Glass test tubes, 16 mm across, are pushed by hand down through the 17.5 mm holes of a stainless plate in a shaker's rack, and must not rattle while the rack runs in a 10 mm circle at 500 rpm, where a full 30 g tube pulls sideways with 0.03 × 13.7 = 0.41 N. Design the spring that presses six pairs of tubes outward with 2 to 4 N each, 15 to 18 mm below the plate's underside; the pairs follow at 25 mm pitch, the tube axes lie 14 mm either side of the midline, and a pressed tube's inner wall rests 6.5 mm from it. The spring sits under the plate, on the 10.5 mm strip between the hole rows, in a space 148 mm long and 26 mm deep, is washed, wiped with 70% ethanol and autoclaved at 121 °C, and is needed 2,000 times a year.

One piece of strip serves all twelve tubes: a flat spine, 6 mm wide and 133 mm long, carries six pairs of tongues at the tubes' pitch. The spine is spot-welded to the plate between the hole rows.

Each tongue is 8 mm wide and leaves the spine at 76°, so its 15 mm blade leans into the tube's way and the tube wedges it aside on entry. The crest stands 8.4 mm from the midline, 16.4 mm below the plate, and a tube bends it back about 2 mm. A 4 mm tail turns inward, so the glass meets a smooth bend and no cut edge.

In 0.3 mm strip, a cantilever 17.6 mm long has 3 × 193,000 × 0.018 / 17.6³ = 1.9 N/mm, or 3.8 N. The spine flexes too, so I expect about 3 N, to be measured. Even 4 N gives 4 × 16.2 / 0.12 = 540 MPa at the root, which hard-rolled 301 takes elastically.

The strip is laser-cut and bent at 1.5 mm inside radius, five thicknesses, because hard strip cracks in tight bends. Stainless withstands the cleaning.

The model, in CadQuery:

```python
"""Tube spring. A spine between the rows, with a tongue that leans into each tube's way.

Drawn upside down: z = 0 is the face welded to the plate's underside, and +z points down into the rack.
"""

import math

import cadquery as cq

TUBE_PITCH = 25
TUBE_N = 12
SPINE_W, TONGUE_W, TONGUE_T, TONGUE_R, TONGUES = 6, 8, 0.3, 1.5, TUBE_N // 2
TONGUE_BENDS = [(76, 15), (44, 4)]  # angle, and the straight after it; a tube bends it 2 mm, with 3 N

(lean, blade), (back, tail) = TONGUE_BENDS
OUTER_R = TONGUE_R + TONGUE_T


def ahead(point, length, heading):
    """The point that lies a length away, along a heading."""
    a = math.radians(heading)
    return point[0] + length * math.cos(a), point[1] + length * math.sin(a)


def on_bend(centre, radius, heading):
    """The point of a bend where the strip has this heading."""
    return ahead(centre, radius, heading - 90)


root = (SPINE_W / 2, OUTER_R)  # centres of the bends
crest = ahead(root, blade, lean)
tip = ahead(crest, tail, lean + back)

pair = (
    cq.Workplane("XZ")
    .moveTo(0, 0)
    .lineTo(SPINE_W / 2, 0)
    .threePointArc(on_bend(root, OUTER_R, lean / 2), on_bend(root, OUTER_R, lean))
    .lineTo(*on_bend(crest, OUTER_R, lean))
    .threePointArc(on_bend(crest, OUTER_R, lean + back / 2), on_bend(crest, OUTER_R, lean + back))
    .lineTo(*on_bend(tip, OUTER_R, lean + back))
    .lineTo(*on_bend(tip, TONGUE_R, lean + back))
    .lineTo(*on_bend(crest, TONGUE_R, lean + back))
    .threePointArc(on_bend(crest, TONGUE_R, lean + back / 2), on_bend(crest, TONGUE_R, lean))
    .lineTo(*on_bend(root, TONGUE_R, lean))
    .threePointArc(on_bend(root, TONGUE_R, lean / 2), (SPINE_W / 2, TONGUE_T))
    .lineTo(0, TONGUE_T)
    .close()
    .extrude(TONGUE_W / 2, both=True)
    .mirror("YZ", union=True)
)

part = cq.Workplane("XY").box(
    SPINE_W, (TONGUES - 1) * TUBE_PITCH, TONGUE_T, centered=(True, True, False)
)
for i in range(TONGUES):
    part = part.union(pair.translate((0, (i - (TONGUES - 1) / 2) * TUBE_PITCH, 0)))

result = part
```
